Four signal lights shine through the corners of a robot's black covers, and this lens closes the openings of one hand. Seen from the front, with x from the robot's centre plane and height from the floor, the opening's top edge runs at 266 mm from x = 123 to 231. Its lower edge runs at 234 mm from x = 168 to 227, and a curve joins the two at the inner end. The opening's sides run straight back, widening by 0.6 degrees toward the inside, and these sizes hold 220 mm ahead of the robot's upright axis. The cover is a 3 mm wall, 285 mm in outside radius about that axis, and draws in slightly toward the floor. It ends near x = 239, before the robot rounds into its flat side. A board 86 mm long with five colour LEDs stands about 27 mm behind. People should see an even patch of light, not five dots. The lens must sit flush, since the robot brushes past racks, and must not be pushed in. We need 4,000 a year.

Knocks from racks rule out a brittle acrylic, so the lens is polycarbonate in a diffusing grade, which also blurs the LEDs over the 27 mm in front of them. It can't spread light that doesn't reach it, though: the opening runs 140 mm round the cover, so with an 86 mm board the inner tip gets under a tenth of the light at the middle, and the patch isn't even. So I ask the board's designer for one 130 mm long on the same screws, with its LEDs 30 mm apart; the tip then gets about half, and the patch fades toward it instead of going dark. The lens needs no change for it: the longer board's ends stay 17 mm clear of the rim, and 8 mm clear of the cameras beside the front lights. Two more of these boards light the ground under the robot; at 130 mm they would run into the chassis, so those two stay at 86 mm. The face follows two curves and needs a step, and at 4,000 a year a moulding tool is worth having.

The front fills the opening with 0.4 mm of play above and below, 0.25 mm at the outer end and up to 0.6 mm along the curve. It follows the cover's outer surface, so nothing stands proud. Behind the wall a rim 2 mm thick reaches some 3.5 mm past the opening's upper and lower edges: 4.3 mm near the tip and 2.3 mm at the outer end, as rim and opening taper opposite ways. It passes the outer end itself by only 0.2 mm, too little to bond there. It gives the adhesive a land of some 1,000 mm2, and that bond has to hold a push from outside.

A solid lens would be 5 mm thick from face to rim, and would sink and cool slowly. I hollow it from behind, which leaves a face of 2.6 mm. The sides taper by 0.6 degrees for release from the mould.

The part in CadQuery (millimetres):

```python
"""Left light lens."""

import math
import cadquery as cq


def tan(degrees):
    return math.tan(math.radians(degrees))


BASE_FLAT = 259
BASE_BLEND = 90
WALL = 3  # wall of the covers
SKIRT_ROWS = [(13, 272), (80, 280), (170, 284), (285, 285)]  # height and radius: the skirt tucks in toward the floor
LIGHT_TIP, LIGHT_OUT, LIGHT_HEEL, LIGHT_KNEE, LIGHT_Z = 123, 231, 227, 168, (234, 266)
LENS_RIM, LENS_T = 3.5, 2  # the rim that is bonded behind the panel


def base_plan(z, r, flat, blend):
    """A circle with two flats and blended corners, at height z."""
    cx = flat - blend
    cy = math.sqrt((r - blend) ** 2 - cx**2)
    tx, ty = cx * r / (r - blend), cy * r / (r - blend)
    return (
        cq.Workplane("XY", origin=(0, 0, z))
        .moveTo(flat, -cy)
        .lineTo(flat, cy)
        .tangentArcPoint((tx, ty), relative=False)
        .tangentArcPoint((-tx, ty), relative=False)
        .tangentArcPoint((-flat, cy), relative=False)
        .lineTo(-flat, -cy)
        .tangentArcPoint((-tx, -ty), relative=False)
        .tangentArcPoint((tx, -ty), relative=False)
        .tangentArcPoint((flat, -cy), relative=False)
        .close()
        .val()
    )


def hull(inset=0.0):
    """The skirt's body, or what lies that far inside it."""
    rows = [base_plan(z, r - inset, BASE_FLAT - inset, BASE_BLEND - inset) for z, r in SKIRT_ROWS]
    return cq.Workplane(obj=cq.Solid.makeLoft(rows))


def light_outline(y, grow):
    low, high = LIGHT_Z[0] - grow, LIGHT_Z[1] + grow
    out = min(grow, 0.6)
    outline = (
        cq.Workplane("XZ", origin=(0, y, 0))
        .moveTo(LIGHT_TIP - 2 * grow, high)
        .lineTo(LIGHT_OUT + out, high)
        .lineTo(LIGHT_HEEL + out, low)
        .lineTo(LIGHT_KNEE, low)
        .tangentArcPoint((LIGHT_TIP - 2 * grow, high), relative=False)
        .close()
        .val()
    )
    face = cq.Face.makeFromWires(outline)
    corners = [v for v in face.Vertices() if v.Center().z > low + 1 or v.Center().x > LIGHT_KNEE + 1]
    return face.fillet2D(2, corners).outerWire()


def light_zone(grow, draft):
    """The prism of a light along y, true to size at y = -220, about the middle of the light."""
    ends = [light_outline(y, grow - (y + 220) * tan(draft)) for y in (-270, -145)]
    return cq.Workplane(obj=cq.Solid.makeLoft(ends, True))


def make_left_light_lens():
    inner = hull(WALL + LENS_T)
    window = hull().intersect(light_zone(-0.4, -0.6)).cut(inner)
    rim = hull(WALL).intersect(light_zone(LENS_RIM, 0.6)).cut(inner)
    pocket = hull(WALL - 0.4).intersect(light_zone(-3.5, -0.6))
    return window.union(rim).cut(pocket)


result = make_left_light_lens()
```
